The lower end of a robot's travelling column, 80 mm wide and 51 mm deep, needs a plate that closes the body, steadies the ball screw and carries the gripper. Measured from the body's back face and centreline, the gripper takes M5 screws at ±18 mm, 14 and 44 mm out, and 5 mm dowels at ±18 mm, 29 mm out; the screw ends 33 mm out in an 8 x 22 x 7 mm bearing that floats lengthwise, with 3 mm of shaft beyond it; M3 buffers stand inside at ±25 mm, 34.5 mm out; and the body has M4 threads at ±31 mm, 5.5 mm out, and ±34.5 mm, 24.75 mm out, with 3 mm dowels at ±23.5 mm, 5.5 mm out. With 5 kg on the face, hard stops pull 500 N along the column or 270 N sideways, a 1 mm cover 40 mm wide ends flush under a strip with M3 screws at ±12 mm, 7 mm past the body's end, and 150 plates are made yearly.

The tool face and the body's dowels must agree, or every gripper sits askew. The plate is milled and bored from 6061-T6.

It is 14 mm thick because it is worked from both faces. The bearing seat, 22 mm H7, goes 11.5 mm in from the inside. That holds the 7 mm bearing, the 3 mm of shaft and 1.5 mm of play for the screw's growth. The remaining 2.5 mm keeps the tool face closed over it.

The M5 threads are 9 mm deep, 1.8 diameters, and blind. Four of them share the 500 N pull, 125 N each. The 5 mm dowel holes are 7 mm deep and pass the bearing seat with almost 5 mm of metal between.

The M4 body screws enter from the tool side and are sunk 8.5 mm, so the gripper lies flat. The 3 mm dowel holes are blind from inside. A notch 42 mm wide and 1 mm deep takes the cover.

The model, in CadQuery:

```python
"""Z idle plate."""

import cadquery as cq

PITCH = {3: 0.5, 5: 0.8}  # ISO 261 coarse
CLEARANCE = {4: 4.5}  # ISO 273 medium
COUNTERBORE = {4: 8.0}
RUN_OUT = 3  # pitches of drilled hole under a blind thread
LEAD_IN = 0.5
SHEET = 1.0  # aluminium cover
BEARINGS = {"608": (8, 22, 7)}
STUB = 3  # of a screw, past its floating bearing
BUFFER_STUD = 6
SEAM = 29  # between base and side cover
LEDGE_H = 8.5
LEDGE_HOLE = 5.5  # screws in the ledge, from the outside
END_SCREW_Z, END_DOWEL = 5.5, 3

tool_holes, tool_centre = (36, 30), 29
tool_bolt, tool_dowel = 5, 5

width, height, axis = 80, 51, 33
idle_t = 14
strip_screw = 7
wing = 21
end_screw, end_dowel = 31, 23.5
buffer_stud, idle_buffer = 3, (25, 34.5)

end_screws = [(end_screw, END_SCREW_Z), (width / 2 - LEDGE_HOLE, SEAM - LEDGE_H / 2)]
strip_screw_y = wing - 9


def pairs(spots):
    return [(side * x, y) for side in (-1, 1) for x, y in spots]


def tap(body, d, depth, at):
    """Blind threads at the given points of the workplane, with their drilled run-out."""
    return (
        body.pushPoints(at).hole(d, depth)
        .pushPoints(at).hole(d - PITCH[d], depth + RUN_OUT * PITCH[d])
    )


t = idle_t
_, outer, bearing_width = BEARINGS["608"]

inside = cq.Workplane("XY", origin=(0, 0, t))
outside = cq.Workplane("back")
top = cq.Workplane("ZX", origin=(0, height - SHEET, 0))

part = (
    cq.Workplane("XY")
    .box(width, height, t, centered=(True, False, False))
    .edges("|Z and <Y").fillet(1)
    .edges("|Z and >Y").fillet(1.5)
)

# the top cover lies flush in this notch
notch = (
    cq.Workplane("XY")
    .box(2 * wing, 2 * SHEET, t, centered=(True, True, False))
    .translate((0, height, 0))
)
part = part.cut(notch)

# bearing seat
part = (
    part.copyWorkplane(inside)
    .pushPoints([(0, axis)])
    .hole(outer, bearing_width + STUB + 1.5)
    .faces(">Z").edges(cq.selectors.RadiusNthSelector(-1)).chamfer(LEAD_IN)
)

# screw holes
part = (
    part.copyWorkplane(outside)
    .pushPoints(pairs(end_screws))
    .cboreHole(CLEARANCE[4], COUNTERBORE[4], t - 5.5)
)

# dowels, blind in the idle plates
part = (
    part.copyWorkplane(inside)
    .pushPoints(pairs([(end_dowel, END_SCREW_Z)]))
    .hole(END_DOWEL, 7)
)

# clamp strip screws
part = tap(part.copyWorkplane(top), 3, 7,
           [(t - strip_screw, side * strip_screw_y) for side in (-1, 1)])

# buffers
part = tap(part.copyWorkplane(inside), buffer_stud, BUFFER_STUD + 1.5, pairs([idle_buffer]))

# tool screws
dx, dy = tool_holes
part = tap(part.copyWorkplane(outside), tool_bolt, 9,
           pairs([(dx / 2, tool_centre - dy / 2), (dx / 2, tool_centre + dy / 2)]))

# tool dowels
part = (
    part.copyWorkplane(outside)
    .pushPoints(pairs([(dx / 2, tool_centre)]))
    .hole(tool_dowel, 7)
)

result = part
```
